The door that takes the lid off a wafer pod is hollow at the back, and cranks and an air cylinder work inside. The wafer robot's clean space lies right behind it. Close the hollow so that particles stay in, and so that a fitter can open it quickly.

The datum is the centre of the door's rear face, which is 360 × 302 mm with 12 mm corners. Its rim is 8 mm wide. M3 threads stand 176 mm to each side at heights of −125, 0 and +125 mm, and 110 mm to each side at ±147 mm.

Two arms hold it from below, within 39 mm to each side and up to −70 mm. Around them lies a land, 48 mm to each side and up to −62 mm, cut at the middle by a tube passage 22 mm wide.

Just above them, another cover's edge stands 2.5 mm behind the rear face. There is no load but handling. 300 a year.

With 2.5 mm of room and no load, this is a flat sheet: 5052-H32, 1.5 mm thick, laser cut and anodised. It leaves 1 mm to the neighbouring cover.

The outline follows the door's rear face, so no edge stands out to catch a wiping cloth. At the bottom it is cut out for the arms, 82 mm wide and up to −68 mm. That gives the arms 2 mm of air, yet the sheet still laps 7 mm onto the land at each side and 6 mm above. Only the tubes' passage between the arms stays open.

Ten M3 button screws hold it on the rim. They are spaced closely enough to keep a thin sheet down. With the neighbouring cover off, taking them out bares the whole mechanism, and the arms stay in place.

CAD program (FreeCAD, mm):

```python
"""Door cover. The origin is the middle of the door's front face: y points to the rear, z up, and the door's rear face lies at y = 33."""

import FreeCAD as App
import Part
from FreeCAD import Vector

FRONT = Vector(0, -1, 0)
SIDES = (-1, 1)
DOOR_GAP = 2
SHEET_T = 1.5
GUIDE_15 = dict(w=15, h=10, pitch=40, block_w=32, block_l=58.8, top=16, under=4, holes=(25, 25))
CHEEK_X = 55
ARM_T = 12
ARM_X = CHEEK_X - GUIDE_15["top"] - ARM_T / 2
DOOR_T = 33
BACK_W = 360
BACK_H = 302
DOOR_RIM = 8
ARM_TOP = -70
BACK_R = 12
CLEARANCE = {2: 2.4, 3: 3.4, 4: 4.5, 5: 5.5, 6: 6.6, 8: 9}

# Where the heads of the M3 screws bear
DOOR_COVER_SCREWS = ([Vector(sx * (BACK_W - DOOR_RIM) / 2, DOOR_T + SHEET_T, z) for sx in SIDES for z in (-125, 0, 125)]
                     + [Vector(sx * 110, DOOR_T + SHEET_T, sz * (BACK_H - DOOR_RIM) / 2) for sx in SIDES for sz in SIDES])


def edges_through(shape):
    """The straight edges that run through the thickness of the sheet."""
    return [e for e in shape.Edges if abs(e.BoundBox.YLength - SHEET_T) < 1e-3 and abs(e.Length - SHEET_T) < 1e-3]


w, h, notch = BACK_W / 2, BACK_H / 2, ARM_X + ARM_T / 2 + DOOR_GAP

# Sheet with rounded corners
part = Part.makeBox(BACK_W, SHEET_T, BACK_H, Vector(-w, DOOR_T, -h))
part = part.makeFillet(BACK_R, edges_through(part))

# Notch for the arms, open at the bottom
part = part.cut(Part.makeBox(2 * notch, SHEET_T + 2, ARM_TOP + DOOR_GAP + h + 1, Vector(-notch, DOOR_T - 1, -h - 1)))
part = part.makeFillet(2, [e for e in edges_through(part) if abs(abs(e.CenterOfMass.x) - notch) < 1e-3])

# Clearance holes
holes = [Part.makeCylinder(CLEARANCE[3] / 2, SHEET_T + 2, seat - FRONT, FRONT) for seat in DOOR_COVER_SCREWS]
result = part.cut(holes)
Part.show(result)
```
